Inside a soldering iron, a ceramic coil former must hang centred from the cool end. The part that holds it also earths the iron's metal.

- z = 0 is the upper end of the iron's outer tube, 10 inside and 12 outside (mm). The handle screws onto that tube (M12 x 0.75) and is bored 12 above it; its shoulder, with a 9 bore, comes down from above to clamp this part.
- The former's shoulder lies at z = -32. A spigot of 6.3 diameter rises 8 from it, to be cemented.
- From the shoulder down, a sheet steel screen of 9.8 diameter is cemented round the former. It lies within the outer tube.
- A ceramic insulator of 6.3 diameter with the coil's leads stands on the spigot and runs up to z = 3.
- An earth wire is welded on from above, within the handle's bore.
- The coil end reaches several hundred degrees; little heat should come up.
- It carries only the heater's own weight.
- 300 a year.

Three jobs meet here: centring, earthing and holding back heat. A thin stainless tube with a flange does the last two, and the earth wire's end can be welded to it. It also carries the former, which the screen centres in the outer tube.

The bore is 6.4 mm throughout, which leaves 0.05 mm all round spigot and insulator for cement. The outside is 8 mm, so the wall is 0.8 mm and 1 mm of air remains to the outer tube. The section is only 18 mm²; over the 24 mm between spigot and flange it passes about 0.014 W/K, or some 4 W at 300 K.

The flange is 11 mm in diameter and 2 mm thick. It overlaps the outer tube's end by 0.5 mm and the handle's shoulder by 1 mm all round, so screwing the iron together clamps it and makes the earth contact. Its upper face offers the wire a landing beside the bore.

The flange has 0.5 mm of play all round in the handle, so it does not centre the former itself. The screen does: 9.8 mm in a bore of 10 mm leaves it only 0.1 mm all round, and the flange can shift to suit before it is clamped.

It is drilled from bar first, then turned thin in short lengths, as the wall would give way under a long cut.

The model, in CadQuery:

```python
"""Heater pipe. Its flange is clamped between sleeve (the outer tube) and handle and takes the earth wire.
The brief's z = 0 is SLEEVE_TOP here, at z = 84"""

import cadquery as cq

BARREL_Z = (74, 89, 97, 145)
IRON_THREAD_L = 10
SLEEVE_TOP = BARREL_Z[0] + IRON_THREAD_L
CORE_HEAD_Z = (46, 52)
PIPE_D = 8
PIPE_BORE = 6.4
PIPE_FLANGE_D = 11
PIPE_TOP = SLEEVE_TOP + 2

result = (
    cq.Workplane("XY", origin=(0, 0, CORE_HEAD_Z[1]))
    .circle(PIPE_D / 2)
    .extrude(PIPE_TOP - CORE_HEAD_Z[1])
    .union(
        cq.Workplane("XY", origin=(0, 0, SLEEVE_TOP))
        .circle(PIPE_FLANGE_D / 2)
        .extrude(PIPE_TOP - SLEEVE_TOP)
    )
    .cut(
        cq.Workplane("XY", origin=(0, 0, CORE_HEAD_Z[1]))
        .circle(PIPE_BORE / 2)
        .extrude(PIPE_TOP - CORE_HEAD_Z[1])
    )
)
```
